Between the stator iron and the coil heads of a servo motor we need an insulating piece at each end, 24,000 a year. One design should serve both ends.

Datum: the stack's end face, z = 0, z outward, mm. The bore is 86. Twelve teeth, 12 wide, stand at 15° and every 30°; the slots between them run from radius 45 to 64.5, and open to the bore through mouths 3.2 wide. Slot liners with 0.5 walls stand out 3.5. The coil heads fill radius 46.5 to 62 and reach z = 13.5, wound in 0.63 wire under tension.

At the rear end, each coil ends on two knurled 1.2 mm pins, at radius 64.4 and 4 to either side of the tooth's middle, needing 5 of grip. A circuit board lies there at z = 18, on four 2.9 mm tapping screws at radius 68.5, at 30° and every 90°, reaching 7.5 below it.

Expect about 140 °C for good, and a 600 V supply.

Lasting heat of 140 °C rules out PBT, so I mould the piece in PPS with 40% glass, which also stays stiff under wire tension.

A floor 3.5 mm thick covers the teeth, level with the ends of the slot liners, and is cut out over the slots. On each tooth a rib 13 mm wide rises another 2 mm. It laps the liners' walls, 0.3 mm clear of their ends, and its long edges are rounded to 2 mm, so that the taut wire takes about 80° of its turn on them. With a rib only 2 mm wide, the wire would turn about 70° on the square ends of liner and floor, which can cut its enamel. Here about 10° is left for the edges below the round, at under a fifth of the force. Two walls flank the coil: a guard 11 mm wide on each tooth at radius 45, and a 2 mm rim at radius 68. Both end at 13.5 mm, level with the coil heads.

The pins press into posts 3.6 mm wide that grow out of the rim. Their faces, at radius 62.6, also hold the coil on the outside, where the rim itself stands 4 mm off. Four bosses 6.4 mm across carry the board at 18 mm; their 2.5 mm pilots are 9 mm deep, so the screws do not bottom. The bore is 87 mm, half a millimetre back from the iron all round. Everything rises from one flat face, and the ribs' laps lie open to it through the slots. So there are no undercuts, and a simple two-plate mould makes it.

The part in CadQuery (millimetres):

```python
"""End insulator. Covers the teeth at each end of the stack, guards the coil heads, and carries the terminal pins and the ring board"""

import math
import cadquery as cq

TEETH, TOOTH_W, STATOR_BORE = 12, 12, 86
SLOT_TOP, SLOT_BOTTOM, SLOT_MOUTH, SLOT_R = 45, 64.5, 3.2, 1
INSULATOR_T, INSULATOR_FLOOR, INSULATOR_H, INSULATOR_ID, INSULATOR_OD, CROWN_H = 2, 3.5, 18, 87, 136, 5.5
CROWN_W, CROWN_R, LINER_ROOM = 13, 2, 0.3  # the rib on each tooth laps the liners' walls, so far clear of their ends
COIL_IN = 46.5
COIL_HEAD = 13.5
PIN_D = 1.2
PIN_DEPTH = 5
PIN_OUT = 64.4
PIN_PITCH = 8
PIN_POST_W = 3.6
PIN_PRESS = 0.01  # a pin holds by its knurl, which cuts into the post
BOARD_SCREW_R = 68.5
BOARD_SCREW_ANGLE, BOARD_BOSS_D, BOARD_PILOT, BOARD_PILOT_DEPTH = 30, 6.4, 2.5, 9
HALF_PITCH = 180 / TEETH


def tan(degrees):
    return math.tan(math.radians(degrees))


def turned(point, degrees):
    c, s = math.cos(math.radians(degrees)), math.sin(math.radians(degrees))
    return (point[0] * c - point[1] * s, point[0] * s + point[1] * c)


def circle_of(radius, count, start=0):
    return [turned((radius, 0), start + 360 * k / count) for k in range(count)]


BOARD_SCREWS = circle_of(BOARD_SCREW_R, 4, BOARD_SCREW_ANGLE)
STAR_PADS, PHASE_PADS = [[turned((PIN_OUT, side * PIN_PITCH / 2), (2 * k + 1) * HALF_PITCH) for k in range(TEETH)] for side in (-1, 1)]


def slot_half(radius):
    """Half the width of a slot between two parallel-sided teeth."""
    return radius * tan(HALF_PITCH) - TOOTH_W / 2 / math.cos(math.radians(HALF_PITCH))


SLOT_SIDE = [(STATOR_BORE / 2 - 2, SLOT_MOUTH / 2), (SLOT_TOP, SLOT_MOUTH / 2), (SLOT_TOP, slot_half(SLOT_TOP)), (SLOT_BOTTOM, slot_half(SLOT_BOTTOM))]
SLOT = [(x, -y) for x, y in SLOT_SIDE] + SLOT_SIDE[::-1]


def around(part, start=0):
    """Copies of a part about Z, one for each tooth."""
    turns = [cq.Location((0, 0, 0), (0, 0, 1), start + 360 * k / TEETH) for k in range(TEETH)]
    return cq.Workplane("XY").newObject([shape.moved(turn) for turn in turns for shape in part.vals()])


def upright(length, width, x, y=0):
    """A drafted post with rounded corners, from the floor to the height of the coil heads."""
    return (
        cq.Workplane("XY")
        .sketch()
        .rect(length, width)
        .vertices()
        .fillet(0.5)
        .finalize()
        .extrude(COIL_HEAD - INSULATOR_FLOOR, taper=1)
        .translate((x, y, INSULATOR_FLOOR))
    )


outside, guard, post = INSULATOR_OD / 2, COIL_IN - 1.5, PIN_OUT - PIN_POST_W / 2

# the rib on the tooth that points along X; the wire turns on its round edges
crown = (
    cq.Workplane("XY")
    .box(outside - 1 - guard, CROWN_W, CROWN_H - INSULATOR_FLOOR / 2, centered=(False, True, False))
    .edges("|X and >Z")
    .fillet(CROWN_R)
    .translate((guard, 0, INSULATOR_FLOOR / 2))
)

slot = (
    cq.Workplane("XY")
    .polyline(SLOT)
    .close()
    .extrude(INSULATOR_FLOOR + LINER_ROOM)
    .edges("|Z")
    .edges(">>X[1]")
    .fillet(SLOT_R / 2)
    .edges("|Z")
    .edges(">X")
    .fillet(SLOT_R)
)

insulator = (
    cq.Workplane("XZ")
    .polyline([
        (INSULATOR_ID / 2, 0),
        (outside, 0),
        (outside - 0.2, COIL_HEAD),
        (outside - INSULATOR_T + 0.2, COIL_HEAD),
        (outside - INSULATOR_T, INSULATOR_FLOOR),
        (INSULATOR_ID / 2, INSULATOR_FLOOR),
    ])
    .close()
    .revolve(360, (0, 0), (0, 1))
    .edges(cq.selectors.RadiusNthSelector(1))  # the foot of the wall, inside
    .fillet(0.8)
    .union(around(crown, HALF_PITCH))
    .cut(around(slot))
)

insulator = insulator.union(around(upright(INSULATOR_T, TOOTH_W - 1, guard), HALF_PITCH))
for side in (-1, 1):
    pin_post = upright(outside - 1 - post, PIN_POST_W, (post + outside - 1) / 2, side * PIN_PITCH / 2)
    insulator = insulator.union(around(pin_post, HALF_PITCH))

pins = (
    cq.Workplane("XY", origin=(0, 0, COIL_HEAD))
    .pushPoints(STAR_PADS + PHASE_PADS)
    .circle((PIN_D - PIN_PRESS) / 2)
    .extrude(-PIN_DEPTH)
)
bosses = cq.Workplane("XY").pushPoints(BOARD_SCREWS).circle(BOARD_BOSS_D / 2).extrude(INSULATOR_H, taper=0.8)
pilots = (
    cq.Workplane("XY", origin=(0, 0, INSULATOR_H))
    .pushPoints(BOARD_SCREWS)
    .circle(BOARD_PILOT / 2)
    .extrude(-BOARD_PILOT_DEPTH, taper=0.5)
)

result = insulator.cut(pins).union(bosses).cut(pilots)
```
